Nine of these idler gears, three to a stage, carry the torque of a 13 mm planetary gearhead, so 45,000 are used a year. Each turns on a hardened pin 1.0 mm across that stands 1.8 mm out of its carrier, 3.45 mm from the gearhead's axis.

It meshes inwards with an 11-tooth sun and outwards with a fixed 34-tooth ring. Both have module 0.3, 20° pressure angle and profile shift +0.29. Measured from the carrier's face, the next part is 2.1 mm away. In the slowest stage the pin pushes with 29 N at peak; in the fastest the gear spins on its pin at about 6,000 rpm. It runs in grease, and its play on the pin adds directly to the output's backlash.

To fit between sun and ring at 3.45 mm, the gear has 11 teeth with the same 0.29 shift. It is 2 mm wide, which leaves 0.05 mm at each face.

There is no room for a separate bearing: the root circle is 2.72 mm and the pin 1 mm. The gear runs straight on the pin, with 0.84 mm of steel between bore and tooth roots. The 1.05 mm bore allows grease in while holding play to 0.05 mm. At 29 N the bore pressure is about 18 MPa over the 1.65 mm of pin that bears.

With 45,000 a year, it is drilled and hobbed on the bar and then parted off. A round broach sizes the bore, and the 420 stainless steel is hardened for teeth and bore alike. Chamfers of 0.15 mm on the tooth ends let the stages slide together.

The part in build123d (millimetres):

```python
"""Planet."""

import math
from build123d import *

EDGE = 0.1  # chamfer at one end of the bore, and how far the blank stands over the tooth tips
SMALL_LEAD = 0.15  # lead-in on the small parts
MODULE, PRESSURE_ANGLE, BACKLASH = 0.3, 20, 0.02
GEAR_TEETH, GEAR_SHIFT = 11, 0.29  # suns and planets alike; the ring has the same shift
GEAR_D = MODULE * (GEAR_TEETH + 2 + 2 * GEAR_SHIFT)
PLANET_W, PLANET_BORE = 2, 1.05
UP = (Align.CENTER, Align.CENTER, Align.MIN)


def polar(r, angle):
    return r * math.cos(math.radians(angle)), r * math.sin(math.radians(angle))


def rims(part, *places):
    """The round edges about the axis at each (diameter, z)."""
    return [e for e in part.edges().filter_by(GeomType.CIRCLE) for d, z in places
            if abs(2 * e.radius - d) < 0.004 and (e.arc_center - Vector(0, 0, z)).length < 0.004]


def flank(module, teeth, shift, thinning, root_d, tip_d):
    """An involute flank from root to tip: radius, and angle from the middle of the tooth."""
    alpha = math.radians(PRESSURE_ANGLE)
    base = module * teeth / 2 * math.cos(alpha)
    half = (math.pi / 2 + 2 * shift * math.tan(alpha) - thinning / module) / teeth + math.tan(alpha) - alpha
    start = max(base, root_d / 2)
    radii = [root_d / 2] * (root_d / 2 < base) + [start + (tip_d / 2 - start) * f for f in (0, 0.1, 0.3, 0.6, 1)]
    rolls = [math.acos(min(base / r, 1)) for r in radii]
    return [(r, math.degrees(half - math.tan(roll) + roll)) for r, roll in zip(radii, rolls)]


def toothed(side, teeth, turn=0):
    """The outline of a wheel with that flank; the first tooth lies at the angle turn."""
    pitch = 360 / teeth
    (root, foot), (tip, top) = side[0], side[-1]
    radial = abs(side[1][1] - foot) < 1e-6
    with BuildSketch() as wheel:
        with BuildLine():
            for k in range(teeth):
                mid = turn + k * pitch
                for way in (-1, 1):
                    points = [polar(r, mid + way * a) for r, a in side]
                    if radial:
                        Line(*points[:2])
                    Spline(*points[radial:])
                ThreePointArc(polar(tip, mid - top), polar(tip, mid), polar(tip, mid + top))
                ThreePointArc(polar(root, mid + foot), polar(root, mid + pitch / 2), polar(root, mid + pitch - foot))
        make_face()
    return wheel.sketch


GEAR_FLANK = flank(MODULE, GEAR_TEETH, GEAR_SHIFT, BACKLASH, GEAR_D - 4.5 * MODULE, GEAR_D)


def gear(length):
    """A sun or planet whose teeth are chamfered at both ends to slide into mesh."""
    with BuildPart() as p:
        Cylinder(GEAR_D / 2 + EDGE, length, align=UP)
        chamfer(p.edges().filter_by(GeomType.CIRCLE), SMALL_LEAD + EDGE)
        extrude(toothed(GEAR_FLANK, GEAR_TEETH), length, dir=(0, 0, 1), mode=Mode.INTERSECT)
    return p.part


with BuildPart() as p:
    add(gear(PLANET_W))
    Hole(PLANET_BORE / 2)
    chamfer(rims(p, (PLANET_BORE, PLANET_W)), EDGE)

result = p.part
```
